- Two of these pins carry a twin-wheel gear case in its turntable and let it rock 2 degrees each way, so that both wheels press equally on the floor.
- Datum: the pin's axis, at the middle of the gear case's lug.
- The lug is 14 mm wide and holds a plain bush of 8 mm bore, 12 mm long.
- The turntable has a slot open from below, 8.06 mm wide and 37.4 mm long over its rounded ends. Its flat roof lies 3 mm above the axis.
- M4 countersunk screws come down through the roof, 11.5 mm either side of the middle. They enter the pin by 5 mm.
- Each pin carries 1,625 N upwards from the wheels, with shocks.
- The gear case must come out downwards for service.
- 1,200 a year.

With 1,625 N spread over the bush and supports 23 mm apart, the bending moment is about 6.9 N m. On an 8 mm pin that gives about 140 MPa, which 42CrMo4 carries with reserve for shocks.

The pin is turned from bar, 32 mm long, and ground to 7.97 mm to run in the bush with 0.03 mm of play.

Each end has a milled flat, 9 mm long and 3 mm above the axis. The wheels press these flats against the slot's roof, so the screws only hold the pin in place and carry none of the truck's weight. The flats also stop the pin from turning, so the movement stays in the bush.

An M4 thread runs through the middle of each flat. With the screws out, pin and gear case drop together. Bevels of 0.5 mm ease the pin into the bush.

The part in CadQuery (millimetres):

```python
"""Rocker pin. Its flats bear on the turntable, so that the screws carry no load.

Drawn along z from one end: the middle of the lug is at z = 16, and +x is up.
"""

import cadquery as cq

ROCK_D = 8
ROCK_FLAT = 3
ROCK_ENDS = 9
BUSH_PLAY = 0.03
LUG_X0 = 44
LUG_X1 = 58

ROCK_L = LUG_X1 - LUG_X0 + 2 * ROCK_ENDS
ROCK_THREADS = [(0, z) for z in (ROCK_ENDS / 2, ROCK_L - ROCK_ENDS / 2)]

pin = (
    cq.Workplane("XY")
    .circle((ROCK_D - BUSH_PLAY) / 2)
    .extrude(ROCK_L)
    .faces("<Z or >Z")
    .edges()
    .chamfer(0.5)
)

for z in (0, ROCK_L - ROCK_ENDS):
    pin = pin.cut(
        cq.Workplane("XY", origin=(ROCK_FLAT, 0, z))
        .box(ROCK_D, 2 * ROCK_D, ROCK_ENDS, centered=(False, True, False))
    )

pin = pin.cut(
    cq.Workplane("YZ", origin=(ROCK_FLAT, 0, 0))
    .pushPoints(ROCK_THREADS)
    .circle(4 / 2)
    .extrude(-ROCK_D)
)

result = pin
```
